Design the shaft that carries, turns and lifts the crucible in a silicon furnace. It links the puller's drive below to a dish under the crucible.

Measured upward from the mouth of the drive's socket:
- The drive socket is a taper, 98 mm at the mouth, 30 degrees included, 105 mm deep.
- The dish has a similar socket facing down at 900 mm: 130 mm at the mouth, 30 degrees included, 73 mm deep.

Between them the shaft runs through a fixed guard sleeve with a 144 mm bore, over a stroke of 410 mm.

Dish, crucible and full charge weigh about 440 kg; without the charge, about 190 kg. Speed is up to 15 rpm, and starting takes about 12 N m. The top end is close to the hot zone, the bottom end is cool. Argon at 20 mbar and silicon monoxide surround it. Everything must lift apart by hoist with no fastener undone. Yearly need: 100.

With no fasteners allowed, weight has to hold both joints and pass the torque. The shaft is therefore one solid graphite bar, 1,072 mm long, with a 30 degree taper at each end.

The lower taper is the weaker, with a mean radius of 35 mm. With friction of 0.1 and only the empty crucible aboard, it passes 0.1 x 2,100 N x 0.035 m / sin 15° = 28 N m, against the 12 needed. The tapers also release freely, since tan 15° is 0.27, well above the friction.

That 28 N m needs the flanks to carry the load. If the lower taper filled its 105 mm socket exactly, the end or the shoulder might land first. On its end alone, with a mean radius of 14 mm, the shaft would pass only 0.1 x 2,100 N x 0.014 m = 3 N m and slip. So the lower tip stops 3 mm short of the socket's floor, and the shoulder starts 3 mm above its mouth, with the taper carried on up to 99.6 mm.

The upper taper narrows from 130 to 92.5 mm, so a dish lowered up to 18 mm off centre still finds its seat. It is 70 mm long in a 73 mm socket. The 3 mm left makes the flanks carry the load and not the end.

Between the tapers I keep the full 130 mm, which leaves 7 mm all round in the guard sleeve.

A long-bed lathe cuts both tapers in one holding, so the crucible runs true.

The shaft itself weighs about 23 kg, and its smooth sides and narrowing top alone would give a hoist no hold. The top end therefore has a central M12 thread, 24 mm deep, for an eye bolt that comes out again before the dish goes on.

CAD program (FreeCAD, mm):

```python
"""Crucible shaft, upright; z = 0 is the floor of the drive's socket, 105 mm below its mouth."""

from math import radians, tan

import FreeCAD as App
import Part
from FreeCAD import Vector

SHAFT_D = 130
TAPER_D, TAPER_L, TAPER_ANGLE = 98, 105, 30  # socket of the puller's drive shaft
TAPER_GAP = 3  # keeps tip and shoulder off that socket, so that the flanks carry the load
SHAFT_TOP = 1075
SPIGOT_L = 70
DISH_Z = SHAFT_TOP - SPIGOT_L
EYE_D, EYE_P, EYE_L = 12, 1.75, 24  # M12 thread for an eye bolt
RUN_OUT = 3  # pitches of core hole under the thread


def tapered(diameter, length):
    """Radius of a taper at this length inside its socket's mouth."""
    return diameter / 2 - length * tan(radians(TAPER_ANGLE / 2))


SHAFT_OUTSIDE = [(tapered(TAPER_D, TAPER_L - TAPER_GAP), TAPER_GAP),
                 (tapered(TAPER_D, -TAPER_GAP), TAPER_L + TAPER_GAP), (SHAFT_D / 2, TAPER_L + TAPER_GAP),
                 (SHAFT_D / 2, DISH_Z), (tapered(SHAFT_D, SPIGOT_L), SHAFT_TOP)]
EYE_HOLE = [(EYE_D / 2, SHAFT_TOP), (EYE_D / 2, SHAFT_TOP - EYE_L), ((EYE_D - EYE_P) / 2, SHAFT_TOP - EYE_L),
            ((EYE_D - EYE_P) / 2, SHAFT_TOP - EYE_L - RUN_OUT * EYE_P)]


def half_section(points):
    """Face between the axis and a line of (r, z) points, from the lower tip round to the top's centre."""
    outline = [(0, points[0][1]), *points, (0, points[-1][1]), (0, points[0][1])]
    return Part.Face(Part.makePolygon([Vector(r, 0, z) for r, z in outline]))


shaft = half_section(SHAFT_OUTSIDE + EYE_HOLE).revolve(Vector(0, 0, 0), Vector(0, 0, 1), 360)

result = shaft
Part.show(result)
```
